We need the upright for a welded workbench that carries a robot arm. Heights are from the floor. The upright stands on an 8 mm foot plate, 110 mm square, which is anchored. It ends at 875 mm, where the bench top rests on it. Rails 50 mm high and 50 mm wide are welded to two neighbouring sides at 825 to 875 mm, flush with the end. One or two lower rails of the same section meet it at 175 to 225 mm.

Each upright takes up to 1 kN downward. The arm's jerks add 100 N sideways at the top, and the bench should barely sway, because a camera is mounted on it. Indoor factory floor, wet mopping. There are four per bench and 50 benches, so 200 a year.

Sway decides this part, not strength. I take square steel tube, 50 × 50 × 3 mm, S235, sawn to 867 mm: from the foot plate's top at 8 mm to 875 mm.

If the rest of the frame gave no help, 100 N at the top would bend it by FL³/3EI = 0.5 mm. With the downward load, the stress would be about 13 MPa. A 40 × 40 × 3 tube would sway twice as far.

The 50 mm width also matches the rails, so their faces lie flush. The rails' upper and lower edges are welded to the tube's flat side. Their upright edges meet its rounded corners, of 6 mm radius, and there the weld has to fill the groove. Both ends are plain square cuts. The foot plate closes the lower one and the bench top covers the upper one. There are no holes, since everything is welded on. The whole frame is powder-coated after welding, which deals with the mopping.

The model, in FreeCAD:

```python
"""Leg: the rails' tube without holes, stood upright. z = 0 is its lower end, on the foot plate, 8 above the floor."""

import FreeCAD as App
import Part
from FreeCAD import Vector

BENCH_HEIGHT = 900
TOP_THICK = 25
RAIL = 50
RAIL_WALL = 3
FOOT = (110, 8)

FRAME_TOP = BENCH_HEIGHT - TOP_THICK
LEG = FRAME_TOP - FOOT[1]


def rounded_bar(width, length, radius):
    """A square bar along z, centred on the axis, with its long edges rounded."""
    bar = Part.makeBox(width, width, length, Vector(-width / 2, -width / 2, 0))
    long_edges = [e for e in bar.Edges if abs(e.tangentAt(e.FirstParameter).z) > 0.9]
    return bar.makeFillet(radius, long_edges)


length = LEG

rail = rounded_bar(RAIL, length, 2 * RAIL_WALL)
rail = rail.cut(rounded_bar(RAIL - 2 * RAIL_WALL, length, RAIL_WALL))

result = rail
Part.show(result)
```
